The sole closes a toy robot's hollow foot from below and shares the 1.05 kg robot's weight with the foot's rim, on hard floors and through many falls. From the foot's front edge on its centreline, the opening runs from 2 to 85 mm back and 22 mm to each side; four headed pins, 3.88 mm thick, come down through the foot 12 mm to either side, at 10.5 and 56 mm, with bosses that end 3.2 mm above the floor and barbs, 4.6 mm across, that catch 1 mm above it and end 0.25 mm above it. Further bosses at 67 and 79 mm end 4 mm above the floor; a child fits the sole without tools, and 60,000 are needed a year.

A flat plate of 43 x 82 mm leaves 0.5 mm all round in the opening and lies level with the foot's rim, so both touch the floor. It is 1.6 mm thick, injection moulded in ABS without slides.

At each pin a 7.6 mm post rises to 3.2 mm and meets the foot's boss, so the pin clamps plastic on plastic and the plate isn't bent. The hole is 4 mm with a 5 mm recess from below, in which the barbs spread; they stay clear of the floor.

Four cross ribs, 1.3 mm wide, stiffen the plate and end 4 mm above the floor. The rearmost comes up under the foot's last row of bosses and backs them when the heel lands.

The part in OpenSCAD (millimetres):

```openscad
// Sole. The floor is z = 0; the foot's front edge lies at y = -39, and +y runs back.

$fn = 96;
eps = 0.01;

GRID = 6;
HALF = GRID / 2;
DRAFT = 0.6;
SLOPE = tan(DRAFT);
HOLE_D = 4;
STEP_D = 5;
STEP_H = 0.8;
FOOT_W = 48;
FOOT_FRONT = 39;
FOOT_REAR = 48;
FOOT_H = 10;
FOOT_R = 4;
FOOT_WALL = 2;
SOLE_T = 1.6;
FOOT_BOSS_D = 7.6;
FOOT_PINS = [for (x = [-12, 12], y = [-28.5, 17]) [x, y]];
FOOT_PIN_SEAT = FOOT_H - STEP_H;

// A stepped pin hole from z = 0 down.
module pin_hole(length) {
    translate([0, 0, -length])
        cylinder(d = HOLE_D, h = length + eps);
    for (z = [0, -length])
        translate([0, 0, z])
            cylinder(d = STEP_D, h = 2 * STEP_H, center = true);
}

// A drafted round boss, d across at its root on z = 0.
module post(d, height) {
    cylinder(r1 = d / 2, r2 = d / 2 - height * SLOPE, h = height);
}

module foot_outline(inset = 0) {
    translate([0, (FOOT_REAR - FOOT_FRONT) / 2])
        offset(r = FOOT_R - inset)
            square([FOOT_W - 2 * FOOT_R, FOOT_REAR + FOOT_FRONT - 2 * FOOT_R], center = true);
}

top = FOOT_PIN_SEAT - GRID;

difference() {
    union() {
        linear_extrude(SOLE_T)
            foot_outline(FOOT_WALL + 0.5);
        for (p = FOOT_PINS)
            translate([p.x, p.y, SOLE_T])
                post(FOOT_BOSS_D, top - SOLE_T);
        for (y = [-20, -4, 9, 38])
            translate([-(FOOT_W - 10) / 2, y - 1.3 / 2, SOLE_T])
                cube([FOOT_W - 10, 1.3, 2.4]);
    }
    for (p = FOOT_PINS)
        translate([p.x, p.y, top])
            pin_hole(HALF);
}
```
